Two side pieces hold the camera at the nose of a small racing drone and guard it; design one. In side view, y runs forward from the craft's centre and z up from the floor. The camera pivots at (70.5, 26.5). A soft plug beside it must be gripped against turning: an oval of 10.4 x 14.4 mm as fitted, moulded about 0.2 mm larger, its upper end centred on the pivot, its lower end 25 degrees forward. A lower plate fills z = 8 to 10 and ends at y = 68.2; M2 screws rise through it at y = 57.3 and 65.2. An upper plate fills z = 30.5 to 32.5 and ends at y = 52, with an M2 screw coming down at y = 47.5. A spacer bar between the two pieces is held by an M2 screw at (62.2, 38.8). The vertical screws lie 2 mm outside the inner face. If the craft noses over, its 4.7 N can rest on one piece. Build 3,000 a year.

Three M2 screws enter this piece edgewise, and they settle its thickness: 4 mm leaves 1 mm of metal on each side of the thread. Threads that small, opened again after crashes, call for metal, so it is milled from aluminium 7075-T6.

The profile stands on the lower plate and reaches back under the upper one with a 5 mm deep shelf, tapped right through. It thus ties both plates together at the nose. The two lower holes are tapped 4.8 mm deep. In front, a toe drops to z = 8 and covers the lower plate's end with a gap of 1.6 mm, so an obstacle meets metal before the edge of the sheet.

The nose is rounded and reaches y = 82, and the top z = 41.2. The window matches the soft plug's oval, whose flat sides stop it from turning. A 3.2 mm wide slot lies near the top. Both faces have 0.3 mm chamfers, and the whole outline is cut from one side.

The model, in build123d:

```python
"""Cheek."""

from build123d import *

PLATE_T, ARM_T, POST_H = 2, 5, 20.5
BRACE_Z = 1
ARM_Z = BRACE_Z + PLATE_T
MID_Z = ARM_Z + ARM_T
DECK_Z = MID_Z + PLATE_T
TOP_Z = DECK_Z + POST_H
ROOF_Z = TOP_Z + PLATE_T
M2_CLEAR = 2.2
M2_CORE = 1.6
MOUNT_YS = (47.5, 30)
CAGE_YS = (65.2, 57.3)
CHEEK_T = 4
CHEEK_CHAMFER = 0.3
CHEEK_THREAD = 4.8
CHEEK_DRILL = 6
CHEEK_TAIL_Z = 25.5
CHEEK_EDGE = [(54, DECK_Z, 0.5), (69.8, DECK_Z, 1.55), (69.8, MID_Z, 0.4), (75, MID_Z, 5), (82, 17, 14), (82, 32.4, 12), (70, 41.2, 14),
              (59.9, 41.2, 2.3), (59.9, 35.5, 3), (56.9, ROOF_Z, 3), (53.5, ROOF_Z, 0.4), (53.5, TOP_Z, 1.55), (44.5, TOP_Z, 0.5),
              (44.5, CHEEK_TAIL_Z, 2), (58, CHEEK_TAIL_Z, 4), (58, 20.5, 2), (54, 17.5, 3)]
CHEEK_SLOT = ((65.8, 37.2), (71, 35.9), 3.2)
BAR_Y = 62.2
BAR_Z = 38.8
PIVOT_Y, PIVOT_Z = 70.5, 26.5
TILT_MIN = 10
TILT_MAX = 40
TILT_MID = (TILT_MIN + TILT_MAX) / 2
DAMPER_W = 10.4
DAMPER_STRAIGHT = 4


def corners(points):
    """A face from corners (x, y, radius)."""
    with BuildSketch(mode=Mode.PRIVATE) as shape:
        with BuildLine():
            FilletPolyline([p[:2] for p in points], radius=[p[2] for p in points], close=True)
        make_face()
    face = shape.face()
    return face if face.normal_at().Z > 0 else -face


def turned(points):
    """A section to revolve about z, from (radius, height) points."""
    return Plane.XZ * Face(Wire.make_polygon(points))


DOWN = (Align.CENTER, Align.CENTER, Align.MAX)


def tapped(d, core, thread, drilled):
    """A blind tapped hole that runs from the origin toward -z, with the drill's point."""
    with BuildPart(mode=Mode.PRIVATE) as hole:
        revolve(turned([(0, 0), (d / 2, 0), (d / 2, -thread), (core / 2, -thread), (core / 2, -drilled), (0, -drilled - 0.3 * core)]), Axis.Z)
    return hole.part


def damper_outline(grow=0.0):
    """The soft plug's oval about the camera's pivot, its lower end toward -y."""
    with BuildSketch(mode=Mode.PRIVATE) as outline:
        with Locations((0, -DAMPER_STRAIGHT / 2)):
            SlotCenterToCenter(DAMPER_STRAIGHT, DAMPER_W + 2 * grow, rotation=90)
    return outline.face()


def cheek_profile():
    """x is the frame's y, y the frame's z."""
    (x0, y0), (x1, y1), width = CHEEK_SLOT
    with BuildSketch(mode=Mode.PRIVATE) as profile:
        add(corners(CHEEK_EDGE))
        add(Location((PIVOT_Y, PIVOT_Z, 0), TILT_MID) * damper_outline(), mode=Mode.SUBTRACT)
        SlotCenterPoint(((x0 + x1) / 2, (y0 + y1) / 2), (x1, y1), width, mode=Mode.SUBTRACT)
    return profile.face()


with BuildPart() as cheek:
    extrude(cheek_profile(), CHEEK_T / 2, both=True)
    chamfer(cheek.edges().group_by(Axis.Z)[0] + cheek.edges().group_by(Axis.Z)[-1], CHEEK_CHAMFER)
    with Locations((BAR_Y, BAR_Z)):
        Hole(M2_CLEAR / 2)
    with Locations([Pos(y, DECK_Z) * Rot(90, 0, 0) for y in CAGE_YS]):
        add(tapped(2, M2_CORE, CHEEK_THREAD, CHEEK_DRILL), mode=Mode.SUBTRACT)
    with Locations(Pos(MOUNT_YS[0], TOP_Z) * Rot(-90, 0, 0)):
        Cylinder(1, TOP_Z - CHEEK_TAIL_Z, align=DOWN, mode=Mode.SUBTRACT)

result = cheek.part
```
